- Shows the motor's ratings for its whole life, in oil mist and on a casing that gets hot.
- Fixed to the aluminium side of the shroud. Heights are above the shaft axis:
  - the face is flat from 41.75 to 80.5 mm
  - an open slot runs along it from 59 to 67 mm
  - the wall behind is a plain 3.5 mm, open at the back, only from 45.25 to 53 mm and from 73 to 79 mm
- Lengthwise, 200 mm is free.
- It must not come off without tools.
- 2,000 a year.

The flat face is 38.75 mm high, with a slot through its middle. A label stuck there would span the slot unsupported and could peel in hot oil mist. A metal plate can bridge it.

I take 0.5 mm aluminium 5052-H32, 72 × 36.5 mm, which leaves 1.5 mm of the face below it and 0.75 mm above. Four rivets of 2 mm hold it. Their rows are 29.5 mm apart, so with the plate centred 61.5 mm above the axis they fall at 46.75 and 76.25 mm, one in each strip of plain wall. The lower row lies only 1.5 mm from its strip's edge, so those rivets' tails may spread to 3 mm at most. The holes are 2.1 mm.

Plate and shroud are both aluminium, so they expand together and don't corrode each other. The outline is laser cut with 2 mm corners, and lacquer covers the face. A blank plate would show no ratings, so before it is riveted on, they are engraved through the lacquer and 0.1 mm into the metal, where oil can't wash them off: 20.4 kW, 130 N m, 1500 rpm, 100 Hz, three-phase 380 V, 38 A, IP54 and the top speed of 2000 rpm. The capitals are about 3.6 mm high, and 0.4 mm of metal is left under them.

CAD program (build123d, mm):

```python
"""Nameplate, drawn flat about its middle, which sits 61.5 mm above the shaft axis: x runs along the shroud, y upward, and the back lies on the shroud at z = 0."""

from build123d import *

PLATE = (72, 36.5, 0.5)
PLATE_R = 2
RIVET_PITCH = (65, 29.5)
RIVET_D = 2
RATINGS = ["20.4 kW  130 N m", "1500 rpm  100 Hz", "3~ 380 V  38 A", "IP54  max 2000 rpm"]
TEXT_SIZE, LINE_PITCH, ENGRAVING = 5, 7.5, 0.1  # the depth is into the metal, under the lacquer


def corners(x, y):
    return [(x / 2, y / 2), (-x / 2, y / 2), (-x / 2, -y / 2), (x / 2, -y / 2)]


RIVET_HOLE = RIVET_D + 0.1

with BuildPart() as plate:
    with BuildSketch():
        RectangleRounded(*PLATE[:2], PLATE_R)
        with Locations(corners(*RIVET_PITCH)):
            Circle(RIVET_HOLE / 2, mode=Mode.SUBTRACT)
    extrude(amount=PLATE[2])
    with BuildSketch(Plane.XY.offset(PLATE[2])):
        for row, line in enumerate(RATINGS):
            with Locations((0, ((len(RATINGS) - 1) / 2 - row) * LINE_PITCH)):
                Text(line, TEXT_SIZE)
    extrude(amount=-ENGRAVING, mode=Mode.SUBTRACT)

result = plate.part
```
